Upright wanted between the deck of an underwater vehicle and the frame above it. When the vehicle hangs from its crane, the chassis hangs from these uprights. With a factor of two, the worst one is pulled with 4,300 N.

Heights count from the deck's top. Below, the upright stands on a foot plate whose top is at 6 mm and which has a 9 mm drain hole in its middle. The plate lies flat on the deck, which has no hole there. Above, it enters a square socket, 26 mm inside and 72 mm long, that is closed at 274 mm. Two M6 bolts cross the socket sideways at 228 and 254 mm. Side rails are bolted on fore and aft with M6 at 71, 130 and 182 mm. Customers want one more M6 place for their own gear, near the foot.

It floods with seawater and must drain. Three per vehicle, 15 a year.

The socket sets the outside at 25 mm square, which leaves 0.5 mm all round for paint and for straightness. I take tube with a 2 mm wall in 6063-T6, sawn to 268 mm and welded to the foot, then powder coated.

At a bolt the tube loses 10.3 mm of one wall and 6.6 mm of the other, so 184 mm² become 150. The pull gives 4,300 / 150 = 29 MPa. On the two socket bolts the walls bear 4,300 / (2 × 16 × 2) = 67 MPa.

A tightened bolt would squeeze a thin tube. Each bolt hole is therefore opened to 10.3 mm on one side only. A steel sleeve goes in there and stands on the far wall, where the hole is just 6.6 mm. The clamping then passes through the sleeve.

The spare hole sits 15 mm above the foot. Where no gear is mounted it lets the sea in. The foot's hole can't drain the tube, for the deck closes it from below. With the spare hole alone, some 10 mm of water would stay in the tube, and with gear mounted every hole would be plugged and the water could only seep out. The tube's lower end therefore has a notch 8 mm wide and 6 mm high in the right-hand wall, which is left free of weld. The same wall has a 6 mm air hole at 195 mm, just below the socket, or with gear mounted the notch would be the only opening and air could hardly get in or out. Above that hole some air stays until it seeps away, and the foot's own hole keeps 0.4 ml of water. The notch leaves 168 mm² of the tube and the air hole 172, both more than the 150 at a bolt.

The part in OpenSCAD (millimetres):

```openscad
// Bay post, drawn lying: x runs up it from the foot plate's top, 6 mm above the deck's top; y points forward and z to the right.
// The heights in the constants count from 190 mm below the deck's top.

$fn = 96;
eps = 0.01;

CLEAR = 6.6;  // M6
DECK_Z = 190;
TUBE = 25;
SLEEVE = 30;
WALL = 2;
RAIL_Z = 479;
SOCKET_BOLTS = [20, 46];  // below the socket's closed end
CRUSH_D = 10;  // sleeves that keep a tightened bolt from squeezing a tube
FOOT_T = 6;
END_PLATE_BOLTS = [261, 320, 372];
BAY_SPARE_Z = [211];
NOTCH_W = 8;  // drains the tube over the foot plate; it is left free of weld
NOTCH_H = 6;
AIR_D = 6;  // just below the socket
AIR_Z = 385;

POST_LOW = DECK_Z + FOOT_T;
SLEEVE_LOW = RAIL_Z - SLEEVE / 2;
SOCKET_BOLT_Z = [for (s = SOCKET_BOLTS) SLEEVE_LOW - s];

// Square tube along x.
module tube(size, length) {
    rotate([90, 0, 90])
        linear_extrude(length)
            difference() {
                square(size, center = true);
                square(size - 2 * WALL, center = true);
            }
}

// Hole through the tube's wall on the +z side only.
module wall_hole(d) {
    translate([0, 0, TUBE / 2 - WALL - eps])
        cylinder(d = d, h = WALL + 2 * eps);
}

// Bolt hole along z, opened on the +z side to take a crush sleeve.
module bolt_hole() {
    cylinder(d = CLEAR, h = TUBE + 2 * eps, center = true);
    wall_hole(CRUSH_D + 0.3);
}

module post() {
    difference() {
        tube(TUBE, SLEEVE_LOW - POST_LOW);

        for (z = SOCKET_BOLT_Z)
            translate([z - POST_LOW, 0, 0])
                bolt_hole();

        for (z = concat(END_PLATE_BOLTS, BAY_SPARE_Z))
            translate([z - POST_LOW, 0, 0])
                rotate([-90, 0, 0])
                    bolt_hole();

        translate([-eps, -NOTCH_W / 2, TUBE / 2 - WALL - eps])
            cube([NOTCH_H + eps, NOTCH_W, WALL + 2 * eps]);

        translate([AIR_Z - POST_LOW, 0, 0])
            wall_hole(AIR_D);
    }
}

post();
```
